- Sliding sleeve in the nose of a hand rivet gun: it pulls two jaws upward and wedges them onto a rivet's mandrel.
- Datum: the axis of the 9 mm cross pin that it hangs on; depths go down from it.
- Nose tube: 15 mm bore. The case must meet its floor when that lies at a depth of 50.2 mm.
- Nosepiece: its 5.2 mm tip stands 5.3 mm above that floor. It must pass through the case's mouth to part the jaws.
- Lever fork: a slot 15 mm wide round the case.
- Jaws: two half cones, 10 degrees a side, 4.8 mm across at the tip, 7.5 mm at the back, 12 mm long, each with its cone's axis 0.1 mm outward of the case's. Shut, their tips are at 52.1 mm. Each must move out 1.05 mm.
- Behind them: a 9.7 mm pusher, whose tail ends at 11.5 mm, and an 8 mm spring. The spring must be held down while the cross pin goes in.
- Load: 4.7 kN along the axis; each jaw pushes outward with 8.4 kN.
- Greased inside, damp outside. 100,000 a year.

The taper decides the material: jaws slide on it under 8.4 kN, so the case is 16MnCr5, case hardened and ground there. It opens from 6.2 to 10 mm at 10 degrees a side. The 10 mm bore lets each jaw move out 1.15 mm, just over the 1.05 needed.

Outside it is 14 mm, which leaves 0.5 mm a side in the nose tube. The wall is 2 mm, and thicker round the taper, where the jaws try to burst it. At the cross pin's 9.2 mm hole 33 mm² remain, so 4.7 kN gives 142 MPa. There are 8.2 mm of metal above that hole.

A 3.5 mm cross hole lies 9.2 mm below the pin's axis, above the pusher's tail. A wire through it holds the spring down during assembly.

The bore is open to the top. A short thick cup is extruded with its taper, and the wall is then drawn out over a mandrel. The outside is chrome plated, the greased taper isn't.

The model, in FreeCAD:

```python
"""Jaw case; origin on its lower end, Z up. The cross pin's axis, the brief's datum, is at Z = 50.2."""

from math import radians, tan
import FreeCAD as App
import Part
from FreeCAD import Vector

PLAY = 0.2
CHAMFER = 0.5
PIN_D = 9
CASE_D, CASE_BORE, WIRE_HOLE_D, WIRE_HOLE_Z = 14, 10, 3.5, 41
CASE_L, CASE_PIN, CASE_MOUTH, MOUTH_L, MOUTH_EDGE, TAPER = 63, 50.2, 6.2, 1.5, 0.3, 10
WEDGE = 0.5 / tan(radians(TAPER))  # along the taper, for each mm across it
CONE_L = MOUTH_L + (CASE_BORE - CASE_MOUTH) * WEDGE

CASE_FOOT = [(CASE_MOUTH / 2, MOUTH_EDGE), (CASE_MOUTH / 2 + MOUTH_EDGE, 0), (CASE_D / 2 - CHAMFER, 0), (CASE_D / 2, CHAMFER)]
CASE_TOP = [(CASE_D / 2, CASE_L - CHAMFER), (CASE_D / 2 - CHAMFER, CASE_L), (CASE_BORE / 2, CASE_L)]
CASE_TAPER = [(CASE_BORE / 2, CONE_L), (CASE_MOUTH / 2, MOUTH_L)]  # hard, unplated and greased

points = [Vector(x, 0, z) for x, z in [*CASE_FOOT, *CASE_TOP, *CASE_TAPER]]
profile = Part.Face(Part.makePolygon([*points, points[0]]))
case = profile.revolve(Vector(0, 0, 0), Vector(0, 0, 1), 360)

pin_hole = Part.makeCylinder((PIN_D + PLAY) / 2, 2 * CASE_D, Vector(0, -CASE_D, CASE_PIN), Vector(0, 1, 0))
# a wire through this hole holds the spring down while the cross pin goes in
wire_hole = Part.makeCylinder(WIRE_HOLE_D / 2, 2 * CASE_D, Vector(-CASE_D, 0, WIRE_HOLE_Z), Vector(1, 0, 0))

result = case.cut(pin_hole).cut(wire_hole)
Part.show(result)
```
